Design the lower hull half of a free-floating buoy, 600 a year. Datum: hull centre, z up.

- Upper half: joint at z 43. Its 4.4 mm tongue, radius 187.5, ends at z 39.8 and presses a 5 mm O-ring to 3.6. Its bosses land at z 39 on twelve 10 mm bolts, 410 circle, first at 10°. Rubber washers, 22 across, push up at z 10.4.
- Tray: 342 across, underside z -44, six M4 screws on radius 164 from 0°, 12 mm rim notch at 90°.
- Keel eye: 56 across, bearing face z -156, 28 deep, 15.8 spigot, two 6 mm holes at y ±17.
- Ballast inside: foot 64 across at z -152; 6 mm locating hole at (0, 88), underside there z -146.
- Two M10 fittings with 19 mm hexagons, 8° below the equator at 30° and 80°.
- Stop magnet 15 x 5 at 147°, 12° below.

Loads: 50 kPa outside, 37 kPa inside, 900 N down at the keel. Sun, salt water.

Sun and salt point to ASA, and the many seats to an injection moulding drawn along z, with 0.5 to 1° of draft on most walls.

The shell has an outside radius of 184 and a 4 mm wall. It buckles at about 1.21 x 2,000 x (4/182)² / 5 = 0.23 MPa, against 0.05.

The groove is 6.6 wide with its floor at z 36.2, which leaves the O-ring its 3.6 under the tongue. A double-walled collar carries it, with ribs between the walls. Twelve cored pillars end at z 39 and stop the upper half there.

Six cored posts take heat-set M4 inserts, and webs tie them to the shell. A rib fits the tray's notch, so the tray goes in one way only. Two pegs in the keel well stop the eye turning, and one inside locates the ballast.

The M10 holes run across the mould's pull, so they are drilled afterwards, on moulded flats. The magnet's seat grows out of the wall as a wedge that draws downward, open on its lower side for a finger.

The model, in FreeCAD:

```python
"""Bowl."""

import math
import FreeCAD as App
import Part
from FreeCAD import Vector

HULL_R = 184
WALL = 4
INNER_R = HULL_R - WALL
DRAFT = 1
SLOPE = math.tan(math.radians(DRAFT))
FLANGE_R, FLANGE_LOW, FLANGE_TOP = 225, 13, 21
JOINT_Z = 43
LIP = 3  # the rim is a plate with a turned-down lip
EDGE_R = 2
RIB_TIP = 2.2
BOSS_TOP = 22
BOLTS, BOLT_R, BOLT_START = 12, 205, 10
BOLT_GRIP = 60
BOLT_HOLE = 11
BOSS_D, BOSS_DROP = 24, 4  # the upper half's bosses reach down past the collar's edge
PILLAR_TOP = JOINT_Z - BOSS_DROP
PILLAR_BORE = 15.5
BOSS_FLOOR = 4.5
WASHER_T = 1.6
CUSHION_FITTED = 3.8
HEAD_Z = JOINT_Z + BOSS_TOP + WASHER_T
SHOULDER_Z = HEAD_Z - BOLT_GRIP
CUSHION_SEAT_Z = SHOULDER_Z + CUSHION_FITTED
SEAL_BORE, SEAL_CORD = 370, 5
SEAL_R = (SEAL_BORE + SEAL_CORD) / 2
GROOVE_W, SEAL_GAP = 6.6, 3.6
TONGUE_DROP = 3.2
GROOVE_Z = JOINT_Z - TONGUE_DROP - SEAL_GAP
LAND = 3.5
COLLAR_R = SEAL_R + GROOVE_W / 2 + LAND
BRIDGE_Z = GROOVE_Z - LAND
VALVE_ANGLE = 30
TEST_ANGLE = 80
VALVE_DIP = 8
VALVE_FLAT = 28
VALVE_HOLE = 10.2
MAGNET_D, MAGNET_T = 15, 5
MAGNET_ANGLE, MAGNET_DIP, MAGNET_FLAT, MAGNET_RIM, MAGNET_CREST = 147, 12, 20, 2.4, 183
KEEL_D, KEEL_Z = 56, -156
WELL_R = KEEL_D / 2 + 0.3
FLOOR_Z = KEEL_Z + WALL
KEEL_HOLE = 16
PEG_R, PEG_D, PEG_H = 17, 5.4, 4
BALLAST_PEG_AT, BALLAST_PEG_TOP = (0, 88), -139  # far out, so that it clocks the ballast within 0.35 degrees
POSTS, POST_R, POST_D = 6, 164, 9.6
INSERT_L = 8
INSERT_HOLE = 4.92
HULL_RIB_H = 3
TRAY_T = 2
TRAY_TOP = -42
TRAY_Z = TRAY_TOP - TRAY_T
KEY_ANGLE = 90
KEY_R = 166
KEY_H = 6

ORIGIN, Y_AXIS, Z_AXIS = Vector(0, 0, 0), Vector(0, 1, 0), Vector(0, 0, 1)


def polar(r, angle):
    return r * math.cos(math.radians(angle)), r * math.sin(math.radians(angle))


def across(radius, z):
    """How far from the axis a sphere lies at height z."""
    return math.sqrt(radius**2 - z**2)


def on_hull(angle, dip, radius):
    """A place at that bearing and so many degrees below the bowl's equator, with +z outward and +x downhill."""
    turn = App.Rotation(Z_AXIS, angle) * App.Rotation(Y_AXIS, 90 + dip)
    return App.Placement(turn.multVec(Vector(0, 0, radius)), turn)


def on_flats(radius):
    """The places of the relief valve and the test port."""
    return [on_hull(angle, VALVE_DIP, radius) for angle in (VALVE_ANGLE, TEST_ANGLE)]


BOLT_SPOTS = [polar(BOLT_R, BOLT_START + k * 360 / BOLTS) for k in range(BOLTS)]
PEGS = [(0, side * PEG_R) for side in (1, -1)]
VALVE_OUT, VALVE_IN, MAGNET_OUT = across(HULL_R, VALVE_FLAT / 2), across(INNER_R, VALVE_FLAT / 2), across(HULL_R, MAGNET_FLAT / 2)


def around(shape, count, start=0):
    """Copies of a shape, evenly spaced about the bowl's axis."""
    return [shape.rotated(ORIGIN, Z_AXIS, start + k * 360 / count) for k in range(count)]


def line(a, b):
    return Part.LineSegment(a, b).toShape()


def arc(a, b, c):
    return Part.Arc(a, b, c).toShape()


def rounded_path(corners):
    """The edges of an open outline through those (r, z, fillet radius)."""
    points = [Vector(r, 0, z) for r, z, _ in corners]
    edges, start = [], points[0]
    for k in range(1, len(points) - 1):
        corner, radius = points[k], corners[k][2]
        if radius:
            back = (points[k - 1] - corner).normalize()
            ahead = (points[k + 1] - corner).normalize()
            half = back.getAngle(ahead) / 2
            reach = radius / math.tan(half)
            first, last = corner + back * reach, corner + ahead * reach
            middle = corner + (back + ahead).normalize() * (radius / math.sin(half) - radius)
            edges += [line(start, first), arc(first, middle, last)]
            start = last
        else:
            edges.append(line(start, corner))
            start = corner
    edges.append(line(start, points[-1]))
    return edges


def drafted_block(x_low, x_high, width, root, tip, draft):
    """A block that narrows on all sides from the height root to the height tip."""
    def outline(inset, z):
        a, b, y = x_low + inset, x_high - inset, width / 2 - inset
        return Part.makePolygon([Vector(a, -y, z), Vector(b, -y, z), Vector(b, y, z), Vector(a, y, z), Vector(a, -y, z)])

    inset = abs(tip - root) * math.tan(math.radians(draft))
    return Part.makeLoft([outline(0, root), outline(inset, tip)], True, True)


def hanging_rib(inner, outer, low, high):
    """A radial rib between those radii and heights, drafted from its lowest edge."""
    root = RIB_TIP / 2 + (high - low) * SLOPE
    profile = Part.makePolygon([Vector(inner, -RIB_TIP / 2, low), Vector(inner, RIB_TIP / 2, low),
                                Vector(inner, root, high), Vector(inner, -root, high), Vector(inner, -RIB_TIP / 2, low)])
    return Part.Face(profile).extrude(Vector(outer - inner, 0, 0))


def pillar_block(width, back, root, tip):
    """Round about the bolt and square toward the collar at radius back; drafted from the height root to the height tip."""
    def outline(inset, z):
        y, x, r = width / 2 - inset, back + inset, 1 - inset
        nook = r * (1 - math.sqrt(0.5))
        return Part.Wire([
            arc(Vector(BOLT_R, -y, z), Vector(BOLT_R + y, 0, z), Vector(BOLT_R, y, z)),
            line(Vector(BOLT_R, y, z), Vector(x + r, y, z)),
            arc(Vector(x + r, y, z), Vector(x + nook, y - nook, z), Vector(x, y - r, z)),
            line(Vector(x, y - r, z), Vector(x, r - y, z)),
            arc(Vector(x, r - y, z), Vector(x + nook, nook - y, z), Vector(x + r, -y, z)),
            line(Vector(x + r, -y, z), Vector(BOLT_R, -y, z)),
        ])

    inset = abs(tip - root) * math.tan(math.radians(DRAFT * 0.6))
    return Part.makeLoft([outline(0, root), outline(inset, tip)], True, True)


def tray_post():
    """A cored post for the tray, its web to the wall, and the rib that runs from it down to the keel."""
    tall = 50
    foot = Vector(POST_R, 0, TRAY_Z - tall)
    core = Part.makeCone(INSERT_HOLE / 2 - 0.2 - tall * SLOPE / 2, INSERT_HOLE / 2 - 0.2, tall, foot)
    core = core.fuse(Part.makeCylinder(INSERT_HOLE / 2, INSERT_L + 1, Vector(POST_R, 0, TRAY_Z - INSERT_L - 1))).removeSplitter()
    core = core.common(Part.makeSphere(INNER_R - 0.2)).removeSplitter()

    post = drafted_block(POST_R, POST_R + 16, 1.4 + tall * SLOPE, TRAY_Z - tall, TRAY_Z - 1, DRAFT / 2)
    post = post.fuse(Part.makeCone(POST_D / 2 + tall * SLOPE / 2, POST_D / 2, tall, foot)).removeSplitter()
    post = post.common(Part.makeSphere(INNER_R + 1)).removeSplitter()
    crest = INNER_R - HULL_RIB_H
    profile = Part.Face(Part.makePolygon([Vector(crest, -1, 0), Vector(INNER_R + 0.5, -1.5, 0), Vector(INNER_R + 0.5, 1.5, 0),
                                          Vector(crest, 1, 0), Vector(crest, -1, 0)]))
    rib = profile.rotated(ORIGIN, Y_AXIS, 25.5).revolve(ORIGIN, Y_AXIS, 54.5)
    return post.fuse(rib).removeSplitter().cut(core).removeSplitter()


def tray_key():
    """The rib that enters the notch in the tray's rim."""
    tall = 40
    top = TRAY_TOP + KEY_H
    key = drafted_block(KEY_R, INNER_R, RIB_TIP + tall * SLOPE, top - tall, top, DRAFT * 0.6)
    return key.common(Part.makeSphere(INNER_R + 1))


def magnet_pad():
    """A wedge that grows out of the bowl's wall downward, so that the cavity draws off it."""
    half, low = MAGNET_D / 2 + 0.5 + MAGNET_RIM, -HULL_R * math.sin(math.radians(MAGNET_DIP)) - MAGNET_D / 2
    pad = drafted_block(MAGNET_CREST + 0.5 - 20, MAGNET_CREST + 0.5, 2 * half + 2, -5, low, DRAFT)
    return pad.cut(Part.makeSphere(INNER_R + 1))


def magnet_room():
    """Round at the top and flaring downhill, where a finger pulls the magnet out."""
    def outline(outset, z):
        r, end = MAGNET_D / 2 + 0.5 + outset, MAGNET_D + outset
        flare = r + 0.5 * end / MAGNET_D
        return Part.Wire([
            arc(Vector(0, r, z), Vector(-r, 0, z), Vector(0, -r, z)),
            line(Vector(0, -r, z), Vector(end, -flare, z)),
            line(Vector(end, -flare, z), Vector(end, flare, z)),
            line(Vector(end, flare, z), Vector(0, r, z)),
        ])

    tall = 2 * MAGNET_T
    return Part.makeLoft([outline(0, 0), outline(tall * SLOPE, tall)], True, True)


def bowl_section():
    """The bowl's wall, well, collar and rim in the XZ plane."""
    groove_in, groove_out = SEAL_R - GROOVE_W / 2, SEAL_R + GROOVE_W / 2
    plate = FLANGE_TOP - WALL
    lean = (JOINT_Z - GROOVE_Z) * SLOPE
    bevel = 0.6
    mouth = WELL_R + (KEEL_Z + HULL_R) * SLOPE
    well_out, well_in = (mouth, -across(HULL_R, mouth)), (mouth + WALL, -across(INNER_R, mouth + WALL))

    # the fillet between the well and the round wall
    fillet_r = 1
    well_top = Vector(WELL_R + WALL, 0, FLOOR_Z)
    down = (Vector(well_in[0], 0, well_in[1]) - well_top).normalize()
    side = down.cross(Y_AXIS)
    base = well_top + side * fillet_r
    along = base.dot(down)
    run = -along + math.sqrt(along**2 - base.dot(base) + (INNER_R - fillet_r)**2)
    centre = base + down * run
    on_well = well_top + down * run
    outward = Vector(centre).normalize()
    on_wall = centre + outward * fillet_r
    between = centre + (outward - side).normalize() * fillet_r

    edges = rounded_path([(on_well.x, on_well.z, 0), (WELL_R + WALL, FLOOR_Z, 1), (KEEL_HOLE / 2, FLOOR_Z, 0),
                          (KEEL_HOLE / 2, KEEL_Z, 0), (WELL_R, KEEL_Z, 0), (*well_out, 0)])
    x, z = polar(HULL_R, -45)
    edges.append(arc(Vector(well_out[0], 0, well_out[1]), Vector(x, 0, z), Vector(HULL_R, 0, 0)))
    # the collar is a double wall, bridged under the seal's groove
    edges += rounded_path([
        (HULL_R, 0, 0),
        (HULL_R + BRIDGE_Z * SLOPE, BRIDGE_Z, 1),
        (groove_out, BRIDGE_Z, 1),
        (groove_out + (BRIDGE_Z - plate) * SLOPE, plate, 1),
        (FLANGE_R - LIP - 0.2, plate, 1),
        (FLANGE_R - LIP, FLANGE_LOW, 0),
        (FLANGE_R, FLANGE_LOW, 0),
        (FLANGE_R - 0.2, FLANGE_TOP, EDGE_R),
        (COLLAR_R + (JOINT_Z - FLANGE_TOP) * SLOPE, FLANGE_TOP, EDGE_R),
        (COLLAR_R, JOINT_Z, 0),
        (groove_out + lean + bevel, JOINT_Z, 0),
        (groove_out + lean - bevel * SLOPE, JOINT_Z - bevel, 0),
        (groove_out, GROOVE_Z, 0),
        (groove_in, GROOVE_Z, 0),
        (groove_in - lean + bevel * SLOPE, JOINT_Z - bevel, 0),
        (groove_in - lean - bevel, JOINT_Z, 0),
        (INNER_R + JOINT_Z * SLOPE, JOINT_Z, 0),
        (INNER_R, 0, 0),
    ])
    x, z = polar(INNER_R, -45)
    edges.append(arc(Vector(INNER_R, 0, 0), Vector(x, 0, z), on_wall))
    edges.append(arc(on_wall, between, on_well))
    return Part.Face(Part.Wire(edges))


def moulded_bowl():
    """The bowl before the holes for valve and test port are drilled."""
    groove_out = SEAL_R + GROOVE_W / 2
    plate = FLANGE_TOP - WALL
    bowl = bowl_section().revolve(ORIGIN, Z_AXIS, 360)

    # hollow bolt pillars run into the collar; under each are the rubber washer's seat and a rib
    pillar = pillar_block(BOSS_D + 0.4, groove_out + 1.5, plate + 1, PILLAR_TOP)
    seat = pillar_block(BOSS_D - 1, groove_out + 1.2, plate + 1.5, CUSHION_SEAT_Z)
    rib = hanging_rib(BOLT_R, FLANGE_R - 1, FLANGE_LOW + 0.5, plate + 1)
    bore = pillar_block(PILLAR_BORE + 0.6, COLLAR_R + 0.6, PILLAR_TOP, CUSHION_SEAT_Z + BOSS_FLOOR)
    for shape in (pillar, seat, rib):
        bowl = bowl.multiFuse(around(shape, BOLTS, BOLT_START)).removeSplitter()
    bowl = bowl.cut(around(bore, BOLTS, BOLT_START)).removeSplitter()
    bowl = bowl.cut([Part.makeCone(BOLT_HOLE / 2, BOLT_HOLE / 2 + 0.1, BOSS_FLOOR, Vector(x, y, CUSHION_SEAT_Z))
                     for x, y in BOLT_SPOTS]).removeSplitter()

    # ribs tie the collar's two walls
    rib = hanging_rib(HULL_R - 1, groove_out + 1.5, plate + 1.5, BRIDGE_Z + 1)
    bowl = bowl.multiFuse(around(rib, 2 * BOLTS, BOLT_START + 90 / BOLTS)).removeSplitter()
    bowl = bowl.multiFuse(around(tray_post(), POSTS)).removeSplitter()
    bowl = bowl.fuse(tray_key().rotated(ORIGIN, Z_AXIS, KEY_ANGLE)).removeSplitter()

    # two pegs keep the keel eye from turning, and one clocks the ballast
    pegs = [Part.makeCone(PEG_D / 2 - 0.1, PEG_D / 2, PEG_H, Vector(x, y, KEEL_Z - PEG_H)) for x, y in PEGS]
    tall = across(INNER_R + 2, BALLAST_PEG_AT[1]) + BALLAST_PEG_TOP
    pegs.append(Part.makeCone(PEG_D / 2 + 0.1, PEG_D / 2 - 0.1, tall, Vector(*BALLAST_PEG_AT, BALLAST_PEG_TOP - tall)))
    bowl = bowl.multiFuse(pegs).removeSplitter()

    # the flats for relief valve and test port, outside and inside, and the magnet's seat
    flat = Part.makeCylinder(VALVE_FLAT / 2 + 2, WALL / 2)
    bowl = bowl.cut([flat.transformed(place.toMatrix()) for place in on_flats(VALVE_OUT)]).removeSplitter()
    bowl = bowl.multiFuse([flat.transformed(place.toMatrix()) for place in on_flats(VALVE_IN)]).removeSplitter()
    bowl = bowl.fuse(magnet_pad().rotated(ORIGIN, Z_AXIS, MAGNET_ANGLE)).removeSplitter()
    room = magnet_room().transformed(on_hull(MAGNET_ANGLE, MAGNET_DIP, MAGNET_OUT).toMatrix())
    return bowl.cut(room).removeSplitter()


hole = Part.makeCylinder(VALVE_HOLE / 2, WALL + 2)
bowl = moulded_bowl().cut([hole.transformed(place.toMatrix()) for place in on_flats(VALVE_IN - 1)])

result = bowl.removeSplitter()
Part.show(result)
```
